Radicals leave a plasma source through a removable stub that joins its discharge tube to a vacuum chamber. Distances run outward from the face of the source's collar.

- Chamber side: KF25 flange, 40 mm outside, 3 mm rim, 15 degree back, recess 26.2 x 2.5 mm.
- Collar: 53 mm across, with four M4 threads, 10 mm deep, on a 44 mm circle. Its bore is 29.2 mm, 8.4 mm deep.
- Tube seal: an O-ring at the bottom of that bore. The stub must close its room to 3.4 mm wide.
- Face seal: a 2 mm O-ring in a collar recess 35 mm across and 1.5 mm deep, which the stub closes on its inside and on top.
- Tube: 25.4 mm outside, 24.4 mm at its tip, which stands 3 mm proud. It needs 0.5 mm of play here and a stop.
- Load: 100 N across the KF face.
- Gases: O2, N2, H2, Ar, NF3, CF4 and their radicals, at 0.3 mbar and up.
- The stub comes off from outside whenever the tube is changed. We build 150 a year.

Two seals, a tube stop and a KF25 flange share one axis, so I turn the stub in one piece from 316L bar. It has no welds to leak, and electropolished 316L needs no plating against the gases.

The 53 mm base seats metal to metal on the collar, so the recess alone sets the squeeze of the face seal. A nose 29.1 mm across and 5 mm long enters the collar and leaves 8.4 - 5 = 3.4 mm for the tube seal. Its 25.8 mm socket ends 3.5 mm beyond the collar face, which gives the tube its 0.5 mm of play. The 24 mm bore behind is the stop.

The neck is 27 mm outside. With 100 N at the KF face, 22.5 mm from its root, it sees 2250 / 726 = 3 MPa.

The M4 heads sit partly under the KF rim. A length of 27.5 mm leaves 19 mm between base and rim, so an M4 x 12 screw, 16 mm with its head, goes in from the side. A row of ten small dots marks the base's edge.

CAD program (FreeCAD, mm):

```python
"""Outlet stub."""

import FreeCAD as App
import Part
from FreeCAD import Vector
from math import cos, radians, sin, tan

CLEAR = {3: 3.4, 4: 4.5, 6: 6.6}
KF_D, KF_RIM, KF_TAPER, KF_RECESS, KF_RECESS_DEPTH = 40, 3, 15, 26.2, 2.5  # KF25, ISO 2861
NECK_D, OUTLET_BORE, OUTLET_L = 27, 24, 27.5
KF_BACK = OUTLET_L - KF_RIM - (KF_D - NECK_D) / 2 * tan(radians(KF_TAPER))
COLLAR_D = 53
GLAND_T = 5
GLAND_PCD = 44
GLAND_SCREWS = [(GLAND_PCD / 2 * cos(radians(a)), GLAND_PCD / 2 * sin(radians(a))) for a in range(45, 360, 90)]
DOT_D, DOT_DEPTH, DOT_Z = 0.8, 0.4, 1.2
DOTS = [Vector(cos(radians(a)), sin(radians(a)), 0) for a in range(18, 73, 6)]
EDGE, FINE_EDGE = 0.3, 0.2  # edge breaks; the fine one on the KF flange
NOSE_D, NOSE_L, TUBE_SOCKET = 29.1, 5, 8.5  # the nose shuts the tube seal in
TUBE_BORE = 25.8


def rod(d, start, end, x=0, y=0):
    """A cylinder along z."""
    return Part.makeCylinder(d / 2, end - start, Vector(x, y, start))


def rims(shape, d, z):
    """The circular edges of diameter d at height z."""
    return [e for e in shape.Edges if isinstance(e.Curve, Part.Circle)
            and abs(e.Curve.Radius - d / 2) < 1e-4 and abs(e.Curve.Center.z - z) < 1e-4]


def gland(thickness):
    """The stub's base, with its nose and socket. It seats on the collar at z = 0."""
    collar = rod(COLLAR_D, 0, thickness)
    collar = collar.makeChamfer(EDGE, rims(collar, COLLAR_D, 0) + rims(collar, COLLAR_D, thickness))
    nose = rod(NOSE_D, -NOSE_L, 0)
    nose = nose.makeChamfer(EDGE, rims(nose, NOSE_D, -NOSE_L))
    base = collar.fuse(nose).removeSplitter()
    base = base.cut(rod(TUBE_BORE, -NOSE_L, TUBE_SOCKET - NOSE_L))
    return base.cut([rod(CLEAR[4], -1, thickness + 1, x, y) for x, y in GLAND_SCREWS])


profile = Part.makePolygon([
    Vector(0, 0, GLAND_T), Vector(NECK_D / 2, 0, GLAND_T), Vector(NECK_D / 2, 0, KF_BACK),
    Vector(KF_D / 2, 0, OUTLET_L - KF_RIM), Vector(KF_D / 2, 0, OUTLET_L), Vector(0, 0, OUTLET_L),
    Vector(0, 0, GLAND_T)])
flange = Part.Face(profile).revolve(Vector(0, 0, 0), Vector(0, 0, 1), 360)

stub = gland(GLAND_T).fuse(flange).removeSplitter()
stub = stub.cut(rod(OUTLET_BORE, -NOSE_L - 1, OUTLET_L + 1))
stub = stub.cut(rod(KF_RECESS, OUTLET_L - KF_RECESS_DEPTH, OUTLET_L + 1))

rim_back = rims(stub, KF_D, OUTLET_L - KF_RIM)
recess_floor = rims(stub, OUTLET_BORE, OUTLET_L - KF_RECESS_DEPTH)
seal_face = rims(stub, KF_D, OUTLET_L) + rims(stub, KF_RECESS, OUTLET_L)
stub = stub.makeChamfer(FINE_EDGE, rim_back + recess_floor + seal_face)

stub = stub.cut([
    Part.makeCylinder(DOT_D / 2, 2 * DOT_DEPTH, out * (COLLAR_D / 2 - DOT_DEPTH) + Vector(0, 0, DOT_Z), out)
    for out in DOTS])

result = stub
Part.show(result)
```
